Two of these bridge the gap between an upper and a lower fixed contact, one on each side, and share 100 A. Dimensions are from the shaft axis and the pole's middle plane.

The fixed contacts are 3 mm thick, centred on the plane, and start 17 mm from the axis. The rotor holds the blade in a pocket 12.15 mm wide, reaching about 11.5 mm from the axis at its sides. The pocket's floor is 2.85 mm from the plane; the closed blade must stand 0.25 mm off it. A 2.7 mm peg rises from the floor to 3.95 mm.

A leaf spring pushes on the outer face, 5.1 mm from the plane, about 12 mm either side of the axis, with 21 N at each place. Steel plates leave a slot 6 mm to each side of the plane and 26 mm deep from the axis. Supply 300,000 a year.

The current and the sideways push of the rotor both suit a strip of ETP copper, 12 × 2 mm, made in a progressive die. Two blades give 48 mm², or 2.1 A/mm² at 100 A; beside the 3 mm centre hole it is 2.8 A/mm².

The middle has to stand 3.1 mm from the plane, but the contact face is at 1.5 mm. Each end is therefore joggled 1 mm inward, and an embossed spot 0.6 mm high closes the rest. The spots, 2.2 mm across the top, sit 20.5 mm from the axis and define where current passes.

The strip stays flat for about 12.5 mm each way, just far enough for the spring to land on a level face. It is 48 mm long with 2 mm corner radii. Its corners sweep a radius of 24.4 mm, which leaves about 1.6 mm to the bottom of the steel plates' slot.

The part in CadQuery (millimetres):

```python
"""Blade. The shaft axis is the x axis; x = 0 is the inner face of the blade's middle, 3.1 mm from the pole's middle plane."""

from math import radians, tan
import cadquery as cq

PEG_HOLE = 3
BLADE_W, BLADE_T, BLADE_Z, BLADE_CORNER, JOGGLE = 12, 2, 24, 2, 1
SPOT_D, SPOT_H, SPOT_Z = 2.2, 0.6, 20.5  # embossed contacts, which meet the fixed contacts 14 degrees before the closed position
BLADE = dict(t=BLADE_T, flat=13, drop=JOGGLE, angle=18, radius=2, tip=BLADE_Z,
             embosses=[(-JOGGLE, z, SPOT_D, SPOT_H) for z in (-SPOT_Z, SPOT_Z)])


def hat_strip(width, corner, t, flat, drop, angle, radius, tip, embosses):
    """A strip along z; its middle lies on x = 0 to t. Both ends are joggled, and the embosses (x, z, top, height) raised, toward -x."""
    foot = flat + drop / tan(radians(angle))
    miter = t / 2 * tan(radians(angle / 2))
    bends = [  # x, z, radius
        (t, flat + miter, radius + t),
        (t - drop, foot + miter, radius),
        (-drop, foot - miter, radius + t),
        (0, flat - miter, radius),
    ]
    corners = [(x, z) for x, z, _ in bends]
    half = corners[:2] + [(t - drop, tip), (-drop, tip)] + corners[2:]
    strip = (
        cq.Workplane("XZ")
        .polyline(half + [(x, -z) for x, z in half[::-1]])
        .close()
        .extrude(width / 2, both=True)
    )
    for x, z, r in bends:
        for side in (-1, 1):
            strip = strip.edges(cq.selectors.NearestToPointSelector((x, 0, side * z))).fillet(r)
    strip = strip.edges("|X").fillet(corner)

    for x, z, top, high in embosses:
        cone = cq.Workplane(obj=cq.Solid.makeCone(
            top / 2, top / 2 + high, high, cq.Vector(x - high, 0, z), cq.Vector(1, 0, 0)))
        strip = strip.union(cone).cut(cone.translate((t, 0, 0)))
    return strip


blade = hat_strip(BLADE_W, BLADE_CORNER, **BLADE).cut(
    cq.Workplane("YZ").circle(PEG_HOLE / 2).extrude(BLADE_T)
)

result = blade
```
